Two leaves of a portable chip screen turn on this piece, which also closes the gap between them. A second one joins the next screen.

- Each leaf's upright has a 5 mm round socket along a chamfered corner, its centre 4.24 mm behind the chamfer. A 2 mm slot opens it through the chamfer.
- At a right angle the chamfers face each other. From there the leaves turn 90° either way until the uprights touch, with the slot mouths 4 mm apart.
- The sockets are closed by pins at 60 mm from the floor and screws at 1,822 mm.
- When one leaf is lifted, the other hangs on this piece: 58 N along its length, from one socket's screw to the other's pin. Sag: 20 mm at most.
- Its resistance to turning must stay under 3 Nm, so that floor friction holds the leaves.
- It is fed in from above with 270 mm of headroom.
- Cutting fluid; 2,000 a year; no moulds.

One flexible strip can be hinge and seal together, and can bend over on its way in under low headroom. It is extruded in polyether TPU, which stands up to water-based fluid, and cut to 1,760 mm, 2 mm short of the screws.

Two solid 4.2 mm beads run in the sockets with 0.8 mm of play. They are 2.2 mm wider than the slots, so they stay in. The web between them is flat at a right angle, with 4.5 mm showing; bent through 90° that spans 4.05 mm, so the uprights can close.

The sag calls for a hard grade and the turning for a thin web. At 64 Shore D, about 250 MPa, the strip shortens by 58 × 1,760/(250 × 33) = 12 mm, which makes 14 mm with the play. A 0.6 mm web resists with 250 × 31.7 × 1.57/8.8 = 1,400 Nmm, or 1.4 Nm. Small fillets join web and beads.

The model, in CadQuery:

```python
"""Hinge link."""

from math import sqrt
import cadquery as cq

CORNER = 4  # chamfer on the uprights' corners
LINK_GAP = 4.5  # between the uprights, as they stand
LINK_L = 1760
LINK_WEB = 0.6
BEAD_D = 4.2
SOCKET_IN = 5  # from both faces of the corner
BEAD_IN = (SOCKET_IN - CORNER / 2) * sqrt(2)  # from the slot's mouth, in the middle of the chamfer, to the socket's centre


def link():
    """Two solid beads on a web, which is flat when the leaves stand at a right angle.

    z = 0 is the strip's lower end, 60 mm above the floor.
    """
    pitch = LINK_GAP + 2 * BEAD_IN
    return (
        cq.Workplane("XY")
        .rect(pitch, LINK_WEB)
        .extrude(LINK_L)
        .pushPoints([(-pitch / 2, 0), (pitch / 2, 0)])
        .circle(BEAD_D / 2)
        .extrude(LINK_L)
        .edges("|Z")
        .filter(lambda e: abs(e.Center().x) < pitch / 2 and abs(e.Center().y) > LINK_WEB / 4)
        .fillet(LINK_WEB / 2)
    )


result = link()
```
